- Joins the upright post of a surgical holding arm to the ball that the arm swivels on.
- Both end in plain stems, 28.04 mm in diameter and 34 mm long, on one axis. The post has a shoulder with a 1.2 mm root radius; the ball's stem runs on as its neck.
- Each stem is held by a 6 mm cross pin, 17 mm from the joint's end face; the stems come undrilled.
- Load: 195 N m of bending. No play is allowed, and the joint is never taken apart.
- On assembly it passes through an opening of 70.5 mm.
- Wiped with disinfectant.
- 120 a year.

A sleeve pressed over both stems has no play and needs only turning. 42CrMo4 in toughened bar takes the press fit: 0.04 mm on 28 mm stretches the bore with about 220 MPa. Bare, this steel rusts under disinfectant, so the head is nickel-plated, 0.02 mm thick. The bore is plugged meanwhile: a coat in it would add 0.04 mm to the press and double that stress.

The bore is 28 mm right through, so both seats are in line from one chucking. At 70 mm long, the head takes two stems of 34 mm with 2 mm between them; the post's shoulder can seat before the stems meet. The bore's lower edge has a 1.2 mm chamfer for the post's root radius.

The outside is 40 mm. At a pin hole, the weakest section, 195 N m makes about 52 MPa even without help from the stem inside. Two 6 mm cross holes, 17 mm from each end, take pressed pins that stop twisting and pulling out. They are drilled and reamed through head and stems together, after pressing: made apart, the holes would not line up for a pressed pin. A 56 mm collar, 18 mm high, stands round the middle and still passes the 70.5 mm opening.

The model, in OpenSCAD:

```openscad
// Post head. Ball and post are pressed into it from both ends, and pinned.

$fn = 96;

PIN_PRESS = 0.02;
LEAD_IN = 0.5;
NECK = 28;
CROSS_PIN_DEPTH = 17;
POST_HEAD_D = 40;
POST_COLLAR_D = 56;
POST_COLLAR_Z = [22, 40];
POST_SHOULDER = 70;
POST_FILLET = 1.2;

PIN_D = 6;
MOUTH_CHAMFER = 1;
EDGE_CHAMFER = 2;

r = POST_HEAD_D / 2;
bore = NECK / 2;
collar = POST_COLLAR_D / 2;
high = POST_COLLAR_Z[0];
low = POST_COLLAR_Z[1];

module turned_head() {
    rotate_extrude()
        polygon([
            [bore, -MOUTH_CHAMFER],
            [bore, -POST_SHOULDER + POST_FILLET],
            [bore + POST_FILLET, -POST_SHOULDER],
            [r - LEAD_IN, -POST_SHOULDER],
            [r, -POST_SHOULDER + LEAD_IN],
            [r, -low],
            [collar - EDGE_CHAMFER, -low],
            [collar, -low + EDGE_CHAMFER],
            [collar, -high - EDGE_CHAMFER],
            [collar - EDGE_CHAMFER, -high],
            [r, -high],
            [r, -EDGE_CHAMFER],
            [r - EDGE_CHAMFER, 0],
            [bore + MOUTH_CHAMFER, 0]
        ]);
}

// Reamed under size, for a hardened pin that is pressed in.
module pinned(d, depth) {
    above = 0.1;  // starts clear of a curved face
    translate([0, 0, -depth])
        cylinder(d = d - PIN_PRESS, h = depth + above);
}

module post_head_holes() {
    for (z = [-CROSS_PIN_DEPTH, CROSS_PIN_DEPTH - POST_SHOULDER])
        translate([r, 0, z])
            rotate([0, 90, 0])
                pinned(PIN_D, POST_HEAD_D + 1);
}

difference() {
    turned_head();
    post_head_holes();
}
```
